This crosspiece closes the rear end of a delivery cart's base frame. We need 20 a year. Measure from its centre: y sideways, z up.

- Two aluminium rails, 40 wide and 30 high, end square against its front at y = ±125, level with it top and bottom. A flat deck lies across all three.
- Two 20 mm square posts stand on its top, centred at y = ±255. Each presses down with 120 N at rest, and about three times that over bumps.
- A sheet panel lies against its rear, 30 mm behind the rails' ends. Two M6 screws hold it at y = ±170, mid-height, and nobody can reach behind them with a spanner.

The cart works outdoors, in road spray.

The rails, deck and panel leave a 30 mm square section, and the posts' outer faces make it 530 long. Square 6061-T6 tube, sawn to length, welds straight to the rails and needs no tool.

A post stands 110 mm outside the rail's edge, so 360 N bends the tube with 40 N m. With 2 mm walls it has 1,860 mm³, which gives 21 MPa. Welded 6061 bears about 110, so a thicker wall would only add weight.

A 2 mm wall holds just two turns of an M6 thread. I drill two 9 mm holes through the rear wall only, at ±170, for rivet nuts set from outside. The front wall stays whole. The ends are left open for push-in plugs, and powder coat keeps the spray off.

The part in FreeCAD (millimetres):

```python
"""Rear member."""

import FreeCAD as App
import Part
from FreeCAD import Vector

TUBE_WALL = 2
TUBE_R = 3
RAIL = 30
RAIL_Z = 279
HOOP = 20
HOOP_Y = 255
FRAME_HALF = HOOP_Y + HOOP / 2
RIVET_NUT_HOLE = 9
RECESS_BOLT_Y = 170


def rounded_bar(width, size, length, corner):
    bar = Part.makeBox(width, length, size, Vector(-width / 2, -length / 2, -size / 2))
    long_edges = [e for e in bar.Edges if e.BoundBox.YLength > length / 2]
    return bar.makeFillet(corner, long_edges)


def box_tube(size, length, corner=TUBE_R, width=None, wall=TUBE_WALL):
    """Tube along y, about the origin; it is square unless its width is given."""
    width = width or size
    outer = rounded_bar(width, size, length, corner)
    inner = rounded_bar(width - 2 * wall, size - 2 * wall, length, corner - wall)
    return outer.cut(inner)


RECESS_BOLTS = [(side * RECESS_BOLT_Y, RAIL_Z) for side in (-1, 1)]

member = box_tube(RAIL, 2 * FRAME_HALF)
for y, _ in RECESS_BOLTS:
    hole = Part.makeCylinder(
        RIVET_NUT_HOLE / 2, 2 * TUBE_WALL, Vector(RAIL / 2, y, 0), Vector(-1, 0, 0)
    )
    member = member.cut(hole)

result = member
Part.show(result)
```
